- Grips the middle of a fighting robot's plastic wheel disc, one on each face. Four a year for two wheels.
- Datum: the wheel's axis.
- It fits over a 76 mm hub nose and four M10 studs on a 100 mm circle.
- One side meets the disc, which is 20 mm thick and 850 across. Steel sleeves of 16 mm stand in the disc round the studs, flush with its faces.
- The other side meets either the hub's 120 mm shoulder or a flat pad.
- It passes up to 220 Nm, and steadies the disc when the rim is struck sideways.

Plastic creeps under a nut, so the studs must clamp steel on steel, and the disc needs a wide face to lean on. A flat ring does both, laser-cut from 6 mm S355 and painted.

The outside is 155 mm. That carries the support 17.5 mm beyond the hub's shoulder all round, and leaves 22 mm of plate outside each stud hole. The ring covers the ends of the sleeves, so the clamping force passes through them.

The torque is light work: 220 Nm on a 50 mm radius is 1.1 kN a stud, or 18 MPa on the hole's edge.

The bore is 76.6 mm, which slides over the nose and centres the ring. The stud holes are 11 mm. It is symmetrical, so the same piece fits either face.

CAD program (build123d, mm):

```python
"""Hub flange."""

import math
from build123d import *

CLEAR = {3: 3.4, 4: 4.5, 5: 5.5, 6: 6.6, 8: 9, 10: 11, 14: 15.5}  # clearance holes
FLANGE_D, FLANGE_T = 155, 6
HUB_BOLT_R, HUB_PILOT = 50, 76


def polar(r, angle):
    return r * math.cos(math.radians(angle)), r * math.sin(math.radians(angle))


def ring_of(r, count, start=0):
    return [polar(r, start + k * 360 / count) for k in range(count)]


HUB_HOLES = ring_of(HUB_BOLT_R, 4)

with BuildPart() as flange:
    with BuildSketch():
        Circle(FLANGE_D / 2)
        Circle(HUB_PILOT / 2 + 0.3, mode=Mode.SUBTRACT)
        with Locations(HUB_HOLES):
            Circle(CLEAR[10] / 2, mode=Mode.SUBTRACT)
    extrude(amount=FLANGE_T)

result = flange.part
```
